Bottom cover for a ward robot's base, 500 a year; it must drop off without unplugging anything. Heights from the floor, positions (x, y) from the column's foot.

- Base covers above: rims at 48, outline 350 x 450. Their 7 mm bosses for 3.5 mm screws end at (±92, 186) height 95, (±112, 40) 143, (±148, 40) 136, (±112, -72) 139. At the nose a window pane, 200 wide, stands inside the rim from 48.5 up.
- Chassis plate: underside 50.6, 17 mm holes round those bosses, M4 nuts at (±62, 200), (±90, 130), (±100, -110).
- Wheels: 125 diameter, x from 121 to 151, y 134.
- Castors at (±45, -131) sweep 41 mm radius; between them a 6 mm thick skid, at x 0 and y from -168 to -94, reaches down to 4; nose castor at (0, 198), 25 diameter, fork 19 wide.
- Charging contacts, 14 mm, at (±22, -187), must stand out below; tips at 19.
- Floor sensors at (±108, 198), (±132, -38), (0, -189) look down.

The electronics need air. Expect mop water and knocks of 35 N.

The base covers are held from below, yet their bosses end up to 92 mm above the chassis plate's underside. I let the skirt reach up to them: eight hollow towers, moulded in one with a 2.5 mm PC-ABS tray. They are 13 mm across at the top and, with 0.75 degrees of draft, under 16 where they pass the plate's 17 mm holes. A 2 mm collar on each centres its boss. Six shorter posts meet the plate's nuts.

The underside is at 22 mm, so the contacts stand out by 3. Each wheel opening is 35 x 107 mm and leaves 2.5 mm beside the wheel. The castors and the skid share one slot of 42.5 mm end radius. Each sensor looks through an open cone, 10 mm wide at the top and flaring 6 degrees, so no sensor or lead is fixed to the skirt. A tongue inside the rim, left out across the nose window, lines up the covers. Ten slots let air in.

The part in FreeCAD (millimetres):

```python
"""Skirt. It carries no lead, and comes off downward. A collar on each tower centres the boss that stands on it."""

import math
import FreeCAD as App
import Part
from FreeCAD import Vector


def sin(degrees):
    return math.sin(math.radians(degrees))


def cos(degrees):
    return math.cos(math.radians(degrees))


def both(*spots):
    """Each spot on the left and on the right."""
    return [(side * x, *rest) for x, *rest in spots for side in (-1, 1)]


WALL = 2.5
DRAFT = 1.5
BOSS_DRAFT = 0.75
CORNER = WALL / 2
BOSS_D = 7
SHANK_D = 3.8
WELL_D = 8
CLEAR = {2: 2.4, 2.5: 2.9, 3: 3.4, 4: 4.5, 5: 5.5, 8: 8.5}
FLOOR_GAP, BASE_RIM = 22, 48
BASE_PLAN = [(0, 230), (70, 228), (126, 222), (158, 208), (171, 179), (175, 115), (175, 45), (169, -15), (151, -73), (120, -133), (80, -184), (42, -211), (0, -220)]
NOSE_W = 190
NOSE_LAP = 5
SKIRT_FLANK = [(FLOOR_GAP, 13), (30, 7), (39, 3.5), (BASE_RIM - 0.3, 1.5)]
SKIRT_TONGUE, SKIRT_TONGUE_H = (2.85, 4.2), 2.6  # it stands inside the rims of shell and cover
COVER_TOWERS, SHELL_TOWERS = both((92, 186, 95), (112, 40, 143)), both((148, 40, 136), (112, -72, 139))  # x, y, height at which the covers' bosses stand on them
TOWERS = COVER_TOWERS + SHELL_TOWERS
TOWER_COLLAR = 2
SKIRT_SCREWS = both((62, 200), (90, 130), (100, -110))
CLIFFS = [*both((108, 198), (132, -38)), (0, -189)]  # floor sensors
CLIFF_WELL = 10
CLIFF_FLARE = 6
CONTACTS = both((22, -187))
CONTACT_D = 14
CHASSIS_Z = 50.6
TYRE_W = 26
TRACK = 276
AXLE_Y = 134
CASTOR_SWING = 85
CASTORS = both((45, -131))
ROLLER_D = 25
ROLLER_W = 13
ROLLER_Y = 198


def paired(half):
    """A closed outline from its right half."""
    return half + [(-x, y) for x, y in half[-2:0:-1]]


def run(points):
    return [0.0, *accumulate_lengths(points)]


def accumulate_lengths(points):
    """The length along the points, at each point after the first."""
    total = 0.0
    for a, b in zip(points, points[1:]):
        total += math.dist(a, b)
        yield total


def smooth(points):
    """A closed cubic spline through points: the base's plan, which runs level through its nose."""
    plan = paired(BASE_PLAN)
    knots = run(plan + plan[:1])
    steps = [b - a for a, b in zip(knots, knots[1:])]
    points = points + points[:1]
    last = len(points) - 1

    # derivatives at the points, for a continuous curvature
    ways = [Vector(1, 0, 0)] * len(points)
    for _ in range(60):
        for i in range(1, last):
            h, k = steps[i - 1], steps[i]
            pull = (points[i] - points[i - 1]) * (3 * k / h) + (points[i + 1] - points[i]) * (3 * h / k)
            ways[i] = (pull - ways[i - 1] * k - ways[i + 1] * h) * (0.5 / (h + k))

    # handles after and before the points, and the poles from them
    after = [p + way * (step / 3) for p, way, step in zip(points, ways, steps)]
    before = [p - way * (step / 3) for p, way, step in zip(points[1:], ways[1:], steps)]
    inner = [after[i] - (before[i] - after[i]) * (steps[i - 1] / steps[i]) for i in range(1, last)]
    poles = [points[0], after[0], *inner, before[-1], points[-1]]
    curve = Part.BSplineCurve()
    curve.buildFromPolesMultsKnots(poles, [4] + [1] * (last - 1) + [4], knots, False, 3)
    return curve


def moved(by):
    """The points of the base's plan, moved to its right."""
    plan = paired(BASE_PLAN)
    curve = smooth([Vector(x, y, 0) for x, y in plan])
    ways = [curve.tangent(u)[0] for u in run(plan)]
    return [(x + by * way.y, y - by * way.x) for (x, y), way in zip(plan, ways)]


def plan_loft(flank, inset):
    """The base's plan, lofted through a flank."""
    wires = [Part.Wire([smooth([Vector(x, y, z) for x, y in moved(lean + inset)]).toShape()]) for z, lean in flank]
    return Part.makeLoft(wires, True, False, False, 8)


def peg(spot, d, z0, z1, draft=0.0):
    """A round of diameter d at z0 that widens toward z1 by its draft."""
    base, way, long = Vector(spot[0], spot[1], z0), Vector(0, 0, 1 if z1 > z0 else -1), abs(z1 - z0)
    if draft:
        return Part.makeCone(d / 2, d / 2 + long * sin(draft), long, base, way)
    return Part.makeCylinder(d / 2, long, base, way)


def rounded_block(wide, high, radius, x, y, z, tall):
    """A block centred on x, y, with rounded upright edges."""
    block = Part.makeBox(wide, high, tall, Vector(x - wide / 2, y - high / 2, z))
    return block.makeFillet(radius, [e for e in block.Edges if e.BoundBox.ZLength > tall / 2])


def slot(p, q, radius, tall):
    """An upright slot between the centres p and q of its ends."""
    way = (q - p) * (radius / (q - p).Length)
    side = Vector(-way.y, way.x, 0)
    wire = Part.Wire([
        Part.LineSegment(p - side, q - side).toShape(),
        Part.Arc(q - side, q + way, q + side).toShape(),
        Part.LineSegment(q + side, p + side).toShape(),
        Part.Arc(p + side, p - way, p - side).toShape(),
    ])
    return Part.Face(wire).extrude(Vector(0, 0, tall))


def skirt_body(inset=0.0):
    flank = [*SKIRT_FLANK[:-1], (SKIRT_FLANK[-1][0] + inset, SKIRT_FLANK[-1][1])]
    return plan_loft([(z + inset * (k == 0), lean - inset * (k == 0) * 0.4) for k, (z, lean) in enumerate(flank)], inset)


def skirt_wells():
    """The hollows of the towers, the bosses and the floor sensors' cones, which open downward."""
    tops = [*((spot, spot[2]) for spot in TOWERS), *((spot, CHASSIS_Z) for spot in SKIRT_SCREWS)]
    return [*(peg(spot, WELL_D + 1, top - WALL, FLOOR_GAP - 2, BOSS_DRAFT) for spot, top in tops), *(peg(spot, CLIFF_WELL, CHASSIS_Z - 0.3, FLOOR_GAP - 2, CLIFF_FLARE) for spot in CLIFFS)]


def skirt_tongue():
    """All round, but for the nose window."""
    (outer, inner), low, top = SKIRT_TONGUE, BASE_RIM - 1, BASE_RIM + SKIRT_TONGUE_H
    tongue = plan_loft([(low, outer), (top, outer + 0.1)], 0).cut(plan_loft([(low - 1, inner + 0.05), (top + 1, inner - 0.05)], 0))
    a, y = NOSE_W / 2 + NOSE_LAP + 1, BASE_PLAN[0][1] - 20
    b = a + (top - low + 2) * sin(DRAFT) / cos(DRAFT)
    corners = [Vector(-a, y, low - 1), Vector(-b, y, top + 1), Vector(b, y, top + 1), Vector(a, y, low - 1)]
    window = Part.Face(Part.makePolygon(corners + corners[:1])).extrude(Vector(0, 40, 0))
    return tongue.cut(window)


floor = FLOOR_GAP + WALL
skirt = skirt_body().cut(skirt_body(WALL))
pegs = [peg(spot, WELL_D + 5, spot[2] + TOWER_COLLAR, floor - 1, BOSS_DRAFT) for spot in TOWERS]
pegs += [peg(spot, WELL_D + 5, CHASSIS_Z, floor - 1, BOSS_DRAFT) for spot in SKIRT_SCREWS]
pegs += [peg(spot, CLIFF_WELL + 4, CHASSIS_Z - 0.3, floor - 1, CLIFF_FLARE) for spot in CLIFFS]
skirt = skirt.multiFuse(pegs).removeSplitter()
floor_face = max((f for f in skirt.Faces if abs(f.CenterOfMass.z - floor) < 0.001), key=lambda f: f.Area)
skirt = skirt.makeFillet(CORNER, floor_face.Edges)
skirt = skirt.fuse(skirt_tongue()).removeSplitter()
skirt = skirt.cut(skirt_wells() + [peg(spot, BOSS_D + 0.3, spot[2], spot[2] + TOWER_COLLAR, 15) for spot in TOWERS])
skirt = skirt.cut([peg(spot, SHANK_D, spot[2] - 4, spot[2] + 1) for spot in TOWERS] + [peg(spot, CLEAR[4], 45, 52) for spot in SKIRT_SCREWS])

low, tall = FLOOR_GAP - 1, 8
openings = [rounded_block(TYRE_W + 9, 107, 8, x, y, low, tall) for x, y in both((TRACK / 2 - 2, AXLE_Y))]
openings.append(slot(Vector(*CASTORS[0], low), Vector(*CASTORS[1], low), CASTOR_SWING / 2, tall))
openings.append(rounded_block(ROLLER_W + 10, ROLLER_D + 4, 3, 0, ROLLER_Y, low, tall))
openings += [peg(spot, CONTACT_D + 0.6, low, low + tall) for spot in CONTACTS]
for x, y in both((64, 160)):  # air inlets
    for k in range(-2, 3):
        openings.append(slot(Vector(x + 7 * k, y - 16.5, low), Vector(x + 7 * k, y + 16.5, low), 1.5, tall))
skirt = skirt.cut(openings)

result = skirt
Part.show(result)
```
